- Clamps the outer race of a crossed roller bearing, 35 × 60 × 10 mm, in a robot joint, and holds the joint's shaft seal.
- Datum: the bearing's outer end face, which stands 0.3 mm proud of its seat.
- The aluminium housing round it has an M62 × 0.75 thread from 1.2 to 4.5 mm above the datum.
- Seal: 40 × 47 × 4 mm, running on a 40 mm track.
- A turning part sweeps across 5.0 mm above the datum.
- The bearing's inner race, up to 44.3 mm across, turns and must not be touched.
- Load: 75 Nm of tilt on the bearing.
- It must come out again for service, reached only from the front.
- 800 a year.

One threaded ring can do both jobs: press on the race and house the seal. It is 4.5 mm high, which leaves 0.5 mm under the turning part and room for the 4 mm seal. The 47 mm bore keeps its face on the outer race only.

The bearing stands proud, so the ring lands on the race before anything else. Taken as a couple across the rollers, the tilt pushes with about 75 / 0.0475 = 1.6 kN on one side. The thread engages over 3.3 mm. Half its circumference, with half the cylinder counted as metal, offers some 160 mm², so the thread sees 10 MPa. 7075-T6 carries that easily in so shallow a thread.

There is no room for a hexagon. Two 2 mm holes, 1.5 mm deep on a 54.5 mm circle, take a pin spanner. That circle lies midway between bore and thread. A chamfer at the bottom starts the thread, and a lead-in at the top guides the seal.

Nothing in the ring's shape keeps it from working loose, and two thirds of a turn would lift it by 0.5 mm, against the turning part. So it is set with low-strength thread locker along some 20 mm of the thread's circumference: at about 5 MPa that holds 10 Nm, which the spanner still breaks. Locker all round would hold some 100 Nm, too much for 2 mm pins. It goes on the ring's thread, not the housing's, so that any excess is wiped off at the front, away from the rollers.

The part in build123d (millimetres):

```python
"""Large bearing ring. The bearing's outer end face, the datum, lies at z = 25.5, and the front is toward +z."""

import math
from types import SimpleNamespace
from build123d import *

Z = Vector(0, 0, 1)
CUT = Mode.SUBTRACT
PITCH = {2: 0.4, 2.5: 0.45, 3: 0.5, 4: 0.7, 5: 0.8, 6: 1, 8: 1.25, 10: 1.5, 12: 1.75, 16: 2}
LEAD_IN = 0.4
BOARD_THICK = 1.6
BIG, SLIM = 42.5, 32.5  # radius of the large and the small joints
LARGE = SimpleNamespace(
    name="Large", skin=2 * BIG, band=33, out_edge=11.5, seat=75, collar=2, link_screw=(3, 8), link_angles=range(30, 360, 30), out_screws=6.8, in_screws=-17,
    gear=70, gear_pcd=62, gear_screw=(3, 40), gear_angles=range(15, 360, 30), spline=(-6, -13.5), cup=50.8, cup_floor=15.5, ratio=160, flex=(16, 32), clamp=(34, 1.4),
    roller=(35, 60, 10), seal=(40, 47, 4), spanner=(54.5, 2), nose=66, neck=58, floor=5, hub_screw=(5, 30), hub_pcd=24, hub_angles=range(0, 360, 45), pin=(27, 22.5), window=(14, 52),
    stator=(56, 31, 11, 17), seat_flange=3, brake=55, brake_long=10, brake_pcd=49, lead_pcd=48, board=58, board_screw=(2, 20), watts=100, rated=64, peak=120, speed=30)
SMALL = SimpleNamespace(
    name="Small", skin=2 * SLIM, band=26, out_edge=9.5, seat=55, collar=1.5, link_screw=(2.5, 6), link_angles=range(45, 360, 90), out_screws=5.4, in_screws=-13,
    gear=50, gear_pcd=44, gear_screw=(3, 30), gear_angles=range(22, 360, 45), spline=(-4.5, -10.5), cup=35.6, cup_floor=13, ratio=100, flex=(11, 23), clamp=(24.5, 1.2),
    roller=(25, 41, 8), seal=(30, 37, 4), spanner=(39.6, 1.5), nose=46, neck=40.5, floor=3, hub_screw=(4, 25), hub_pcd=17, hub_angles=range(0, 360, 60), pin=(18.5, 30), window=(7, 38),
    stator=(38, 24, 8, 12), seat_flange=2, brake=38, brake_long=8, brake_pcd=34, lead_pcd=32, board=44, board_screw=(2, 18), watts=45, rated=14, peak=36, speed=60)
BAND_WALL = 1.5
SLEEVE_PLAY = 1
SPLIT = 0.5
ROTOR_BEARING = (15, 21, 4)
HUB_PILOT = 1
BRAKE_SEAT = 5
STANDOFF = 3
OUTPUT_DISC = (29.5, 1.2)
ENCODER_GAP = 1.3
LEAD_BUSH = (5.4, 7, 8)
LEAD_PLATE = (31, 1)
LEAD_GAP = 0.5
for a in (LARGE, SMALL):
    a.in_edge = a.out_edge - a.band
    a.grip = a.skin - 2 * BAND_WALL
    a.sunk = (a.grip - SLEEVE_PLAY) / 2 - 0.25  # radius at which the link screws' heads lie
    a.roller_end = a.cup_floor + a.roller[2]
    a.nose_end = a.roller_end + a.seal[2] + 0.5
    a.floor_under = a.nose_end + SPLIT
    a.floor_top = a.floor_under + a.floor
    a.hub_end = a.floor_under + HUB_PILOT
    a.boss_top = a.floor_top + HUB_PILOT
    a.wall = a.spline[1] - 2 - ROTOR_BEARING[2]
    a.motor_end = a.wall - 1 - a.stator[3]
    a.brake_face = a.motor_end - BRAKE_SEAT
    a.brake_end = a.brake_face - a.brake_long
    a.board_face = a.brake_end - STANDOFF
    a.board_back = a.board_face - BOARD_THICK
    a.tube_end = a.board_back - ENCODER_GAP - OUTPUT_DISC[1]
    a.guide_back = a.tube_end - LEAD_GAP - LEAD_PLATE[1]
    a.sleeve_start = a.tube_end + LEAD_BUSH[2] - 2


def sin(angle):
    return math.sin(math.radians(angle))


def cos(angle):
    return math.cos(math.radians(angle))


def polar(diameter, angle, z=0):
    return Vector(diameter / 2 * cos(angle), diameter / 2 * sin(angle), z)


def half_section(points):
    """The half section of a round piece about Z, from (diameter, z) corners."""
    with BuildSketch(Plane.XZ, mode=Mode.PRIVATE) as section:
        with BuildLine():
            Polyline(*[(d / 2, z) for d, z in points], close=True)
        make_face()
    return section.sketch


def hole(at, along, d, depth, **more):
    """A drilled hole. tap: full thread depth, d being the thread; sink: countersink diameter; bore: (diameter, depth) of a counterbore; ream: a fit."""
    return dict(at=Vector(at), along=Vector(along), d=d, depth=depth, **more)


def drilling(h):
    """What a hole takes away."""
    core = h["d"] - h.get("pitch", PITCH.get(h["d"], 0)) if "tap" in h else h["d"]
    steps = [(0, -0.5)]
    if "bore" in h:
        steps += [(h["bore"][0], -0.5), h["bore"], (h["d"], h["bore"][1])]
    elif "sink" in h:
        steps += [(h["sink"], -0.5), (h["sink"], 0), (h["d"], (h["sink"] - h["d"]) / 2)]
    else:
        steps += [(h["d"], -0.5)]
    if h.get("tap", h["depth"]) < h["depth"]:
        steps += [(h["d"], h["tap"]), (core, h["tap"])]
    steps += [(steps[-1][0], h["depth"]), (0, h["depth"] + (0 if h.get("flat") else 0.3 * core))]
    return Plane(h["at"], z_dir=h["along"]) * Solid.revolve(half_section(steps).face(), 360, Axis.Z)


def drill(holes):
    if holes:
        add([drilling(h) for h in holes], mode=CUT)


def bearing_ring_profile(a):
    """Its thread is set with low-strength thread locker, along 20 of the large ring's circumference."""
    outside = a.roller[1] + 2
    return [(a.seal[1], a.roller_end), (outside - 1, a.roller_end), (outside, a.roller_end + 0.5), (outside, a.nose_end), (a.seal[1] + 2 * LEAD_IN, a.nose_end), (a.seal[1], a.nose_end - LEAD_IN)]


def bearing_ring_holes(a):
    """For the pin spanner, midway between the seal's bore and the thread."""
    circle, pin = a.spanner
    return [hole(polar(circle, angle, a.nose_end), -Z, pin, 1.5, flat=True) for angle in (0, 180)]


profile = bearing_ring_profile(LARGE)
holes = bearing_ring_holes(LARGE)

with BuildPart() as piece:
    revolve(half_section(profile), Axis.Z)
    drill(holes)

result = piece.part
```
